- Turns a small alignment table through a large gear, from a stepper motor.
- Datum: the motor's mounting face. The shaft is 5 mm thick and 24 mm long, with a flat 0.5 mm deep on its outer 15 mm.
- A fixed plate reaches 10 mm above the datum; the moving table's underside is at 30 mm. The pinion must touch neither.
- The gear has module 1, 160 teeth and a 20° pressure angle. Its axis is 90 mm away, and its teeth lie from 24 to 30 mm above the datum.
- Motor torque 0.26 N·m. The table turns 3° either way, slowly, and a spring keeps the teeth loaded on one flank.
- It must come off the shaft for service.
- Dry and clean; 10 a year.

The 90 mm centres leave a 10 mm pitch radius, so the pinion has 20 teeth at module 1. That is above the 17 at which a hob starts to undercut.

The shaft ends where the gear's teeth begin, so the grip has to sit below the mesh. I give the pinion a hub 16 mm across and 12 mm long, with an M3 set screw 6 mm up that bears on the shaft's flat. The 6 mm toothed part stands on top. At 18 mm overall it has 1 mm free above the plate and 1 mm under the table, and meshes over 5 mm.

The tooth force is 0.26 N·m / 10 mm = 26 N, about 16 MPa at the root, so plain C45 will do without hardening. The blank is turned and reamed, tapped, hobbed and blackened. Teeth are cut 0.06 mm thin so that they cannot bind; the spring takes up the play.

The model, in CadQuery:

```python
"""Stage pinion. z = 0 is the hub's lower end, 11 mm above the motor's mounting face."""

import math
import cadquery as cq

MODULE = 1
PINION_TEETH = 20
GEAR_W = 6
BACKLASH = 0.06
PINION_HUB, PINION_HUB_L, PINION_BORE, PINION_SCREW_Z = 16, 12, 5, 6
LEAD_IN = 0.5


def turned(points):
    """A body of revolution about z, from (diameter, z)."""
    return cq.Workplane("XZ").polyline([(d / 2, z) for d, z in points]).close().revolve(360, (0, 0, 0), (0, 1, 0))


def cut_teeth(body, count, z, width):
    """Involute teeth of 20 degrees, the first on +x."""
    pitch = MODULE * count / 2
    base, root, tip = pitch * math.cos(math.radians(20)), pitch - 1.25 * MODULE, pitch + MODULE
    involute = lambda r: math.tan(math.acos(base / r)) - math.acos(base / r) if r > base else 0
    half = lambda r: (math.pi * MODULE / 2 - BACKLASH) / (2 * pitch) + involute(pitch) - involute(r)
    at = lambda r, k, side: (r * math.cos(2 * math.pi * k / count + side * half(r)), r * math.sin(2 * math.pi * k / count + side * half(r)))
    gap = (
        cq.Workplane("XY", origin=(0, 0, z))
        .moveTo(*at(tip + 0.1, 0, 1))
        .threePointArc(at(pitch, 0, 1), at(base, 0, 1))
        .lineTo(*at(root, 0, 1))
        .lineTo(*at(root, 1, -1))
        .lineTo(*at(base, 1, -1))
        .threePointArc(at(pitch, 1, -1), at(tip + 0.1, 1, -1))
        .close()
        .extrude(width)
    )
    for k in range(count):
        body = body.cut(gap.rotate((0, 0, 0), (0, 0, 1), 360 * k / count))
    return body


def pinion_profile():
    tip, top = MODULE * (PINION_TEETH + 2), PINION_HUB_L + GEAR_W
    return [(PINION_BORE, 0), (PINION_HUB - 2 * LEAD_IN, 0), (PINION_HUB, LEAD_IN), (PINION_HUB, PINION_HUB_L), (tip, PINION_HUB_L), (tip, top), (PINION_BORE, top)]


def make_stage_pinion():
    pinion = turned(pinion_profile())
    screw = cq.Workplane("YZ", origin=(0, 0, PINION_SCREW_Z)).circle(3 / 2).extrude(PINION_HUB)  # M3
    return cut_teeth(pinion.cut(screw), PINION_TEETH, PINION_HUB_L, GEAR_W)


result = make_stage_pinion()
```
